Each tall parcel locker has an electric latch, whose 3.2 mm cable and 2.5 mm release cord run up to the ceiling. They need a guard against parcels and prying fingers.

Measure depth from the back of the front frame, and sideways from the steel side wall.

- The latch's back is at 36 mm depth. It covers 7 to 30 mm from the wall and 211.5 to 287.5 mm above the floor.
- Cable and cord leave that back 16.5 mm from the wall, 219.5 mm above the floor.
- They pass the ceiling by a 20 mm hole, centred at 58.5 mm depth and 16.5 mm from the wall.
- Floor to ceiling is 498 mm.
- The door's clear opening begins 34.5 mm from the wall; nothing may stand in it.
- It is joined to the wall for good, where paint can't reach behind it.
- Condensation and wet parcels.
- Five lockers a robot, 1,000 pieces a year.

The wall can serve as one side, so the guard is an open channel folded from 0.8 mm sheet. Galvanised DX51D protects the hidden faces and can be spot-welded.

The channel stands 32.5 mm off the wall, which leaves 2 mm to the door's opening. It runs from 36.5 to about 80 mm deep: its front is 0.5 mm behind the latch, and the ceiling's hole falls in its middle. One 15 mm lip at the rear lies flat on the wall for the spot welds. The front flange ends at the wall without a lip.

A single 14 mm hole in the front flange lets cable and cord in. The latch's body covers all of it, so the run can't be reached from the locker. The channel is 492 mm long and stops 3 mm short of floor and ceiling.

The model, in build123d:

```python
"""Left duct. x runs from the locker's middle, with the face of its side wall at 174.5; y from the robot's middle, with the back of the front frame at -501.5; z up from the ground, with the locker's floor at 631."""

import functools
import math
from build123d import *

HALF = 525  # half the body's width
DECK_Z, HEAD_Z = 630, 1130  # floor and head of the locker bank
PITCH = 350
WALL_T, FACE_T, BAR_T, TRANSOM_T, BAR_W, LIP = 1, 1.5, 6, 10, 22, 15
LIP_RELIEF = 3
FLOOR_Z, FACE_Y = DECK_Z + WALL_T, HALF - BAR_W
INNER_Y = FACE_Y - FACE_T
OPEN_Z, OPEN_H = FLOOR_Z + BAR_T, HEAD_Z - FLOOR_Z - 2 * BAR_T
SMALL_H = 128
MIDDLE_H = OPEN_H - 2 * (SMALL_H + TRANSOM_T)
ROWS = {-1: [("Tall", OPEN_Z, OPEN_H)],  # by side: door, foot and height of its opening
        1: [("Middle", OPEN_Z, MIDDLE_H), ("Small", OPEN_Z + MIDDLE_H + TRANSOM_T, SMALL_H), ("Small", OPEN_Z + OPEN_H - SMALL_H, SMALL_H)]}
HOOK_DROP = 12
LATCH = (23, 36, -26, 50)
LOOM_AT = (PITCH / 2 - 17, 443)
DUCT_T, DUCT_X, DUCT_Y, DUCT_HOLE, LATCH_LEAD_Z = 0.8, PITCH / 2 - 33, (INNER_Y - LATCH[1] - 0.5, 422), 14, -18  # the duct round cable and cord, behind the latches and out of the door's opening
once = functools.cache
Y = Vector(0, 1, 0)
Z = Vector(0, 0, 1)
CUT = Mode.SUBTRACT
GALVANISED = "galvanised steel DX51D"
GREY = "#d4d6d6 paint"
PIECES, MAKERS = {}, {}


def listed(name, entry):
    def register(function):
        PIECES[name], MAKERS[name] = entry, once(function)
        return MAKERS[name]
    return register


def made(name, material, finish, **more):
    """Enters a piece that the shop makes in the list of pieces."""
    return listed(name, {"folder": name.lower().replace(" ", "_").replace("-", "_"), "material": material, "finish": finish, **more})


def at(origin, z=Z, x=None):
    """A place by its origin and the directions of its z and x."""
    return Location(Plane(origin, x_dir=x, z_dir=z))


def rod(d, start, end):
    """A cylinder from point to point."""
    way = Vector(end) - Vector(start)
    return Solid.make_cylinder(d / 2, way.length, Plane(start, z_dir=way))


def drill(place, d, depth=8):
    """The room of a hole through a skin, along the z of a place on it."""
    return place * rod(d, (0, 0, -depth), (0, 0, depth))


def folded(points, t, plane, start, end):
    """Sheet bent at an inner radius of its thickness. The points are its section on the plane, the metal lies to their left, and it runs from start to end along the plane's z."""
    points = [Vector(p) for p in points]
    ways = [(b - a).normalized() for a, b in zip(points, points[1:])]
    lefts = [Vector(-w.Y, w.X) for w in ways]
    edges, ends = [], []
    for depth in (0, t):
        here = first = points[0] + lefts[0] * depth
        for k in range(1, len(ways)):
            turn = math.copysign(1, ways[k - 1].cross(ways[k]).Z)
            radius = 2 * t - depth if turn > 0 else t + depth
            middle = (lefts[k - 1] + lefts[k]).normalized()
            centre = points[k] + middle * ((depth + turn * radius) / middle.dot(lefts[k]))
            a, b, c = (centre - v * turn * radius for v in (lefts[k - 1], middle, lefts[k]))
            edges += [Edge.make_line(here, a), Edge.make_three_point_arc(a, b, c)]
            here = c
        ends.append((first, points[-1] + lefts[-1] * depth))
        edges.append(Edge.make_line(here, ends[-1][1]))
    edges += [Edge.make_line(a, b) for a, b in zip(*ends)]
    return Solid.extrude(plane.offset(start) * Face(Wire(edges)), plane.z_dir * (end - start))


WALL_H = HEAD_Z - WALL_T - FLOOR_Z


def hook_z(foot, high):
    return foot + high / 2 - HOOK_DROP


def duct(side):
    """It is spot-welded to the wall behind the latches of a column, from floor to ceiling. Each latch covers the hole that its cable and cord go through."""
    wall, inside, (front, back) = (PITCH - WALL_T) / 2, DUCT_X + DUCT_T, DUCT_Y
    with BuildPart() as channel:
        add(folded([(wall, DUCT_T - front), (inside, DUCT_T - front), (inside, -back), (wall, -back), (wall, LIP - back)], DUCT_T, Plane.XY, FLOOR_Z + LIP_RELIEF, FLOOR_Z + WALL_H - LIP_RELIEF))
        add([drill(at((LOOM_AT[0], -front, hook_z(foot, high) + LATCH_LEAD_Z), Y), DUCT_HOLE) for _, foot, high in ROWS[side]], mode=CUT)
    return channel.part


@made("Left duct", GALVANISED, GREY)
def make_left_duct():
    return duct(-1)


result = make_left_duct()
```
